On a wall-mounted fan trainer, a flat lever inside the cage sets the load. The user moves it by a knob outside, and this part joins the two. Distances run outward from the lever's pivot; depths run toward the wall from the lever's rear face.

- Lever: 4 mm mild steel plate, free for a joint at 145 mm. Fan blades turn close in front, so nothing may stand proud of the plate's front face.
- Way out: between two guard wires, free from depth 13.5 to 31.5, then through a 7.5 mm slit centred at depth 27. The slit's outer surface is 182 mm from the pivot at mid-travel and 185.5 mm at the ends.
- Knob: a 25 mm ball with an M6 thread 11 mm deep. Its flat must stay at least 8 mm outside the slit's surface.
- Someone may lean on the knob with 100 N, toward the wall or away from it.
- Indoor use; 1,000 a year.

The way from plate to knob has one corner, so a single bent rod does the job. It is 6 mm thick, which takes the knob's M6 thread directly and leaves 0.75 mm on each side in the slit.

It starts flush with the plate's front face, passes through the plate, where it is welded, and turns outward at depth 27. The bend has a centreline radius of 12 mm, two diameters. The rod ends 207 mm from the pivot and bears on the floor of the knob's thread, so the knob tightens there with its flat at 196, 14 mm outside the slit's surface at mid-travel and about 10 mm at the ends.

With 100 N on the knob, 61 mm beyond the plate's joint, the moment is 6,100 N mm. On a section of 21.2 mm³ that is 288 MPa. Mild steel would bend, so the rod is S355. It is zinc plated together with the lever after welding.

CAD program (OpenSCAD, mm):

```openscad
// Lever rod. Its end bears on the floor of the knob's thread.
//
// The origin is the lever's pivot, at the plate's rear face. Outward is -y and toward the wall is -z.
// DISC_Y and LEVER_ROD_Y are depths from the front guard's face.

$fn = 96;

KNOB_FLAT = 10;
KNOB_THREAD = 11;
DISC_T = 2;
DISC_Y = 35;
BRAKE_T = 4;
AIR_GAP = 2;
MAGNET_T = 10;
LEVER_T = 4;
LEVER_ROD_D = 6;
LEVER_ROD_R = 145;
LEVER_ROD_Y = 84;
LEVER_KNOB_R = 206;
BRAKE_Y = DISC_Y + DISC_T + BRAKE_T;
LEVER_Y = BRAKE_Y + AIR_GAP + MAGNET_T;

radius = 2 * LEVER_ROD_D;
rod_z = LEVER_Y + LEVER_T - LEVER_ROD_Y;
rod_end = LEVER_KNOB_R + KNOB_THREAD - KNOB_FLAT;
eps = 0.01;

// The origin is the centre of the bend.
module rod() {
    // leg to the lever
    translate([0, radius, -eps])
        cylinder(d = LEVER_ROD_D, h = LEVER_T - rod_z - radius + eps);

    // bend
    rotate([0, 90, 0])
        rotate_extrude(angle = 90)
            translate([radius, 0])
                circle(d = LEVER_ROD_D);

    // leg to the knob
    translate([0, eps, -radius])
        rotate([90, 0, 0])
            cylinder(d = LEVER_ROD_D, h = rod_end - LEVER_ROD_R - radius + eps);
}

translate([0, -LEVER_ROD_R - radius, rod_z + radius])
    rod();
```
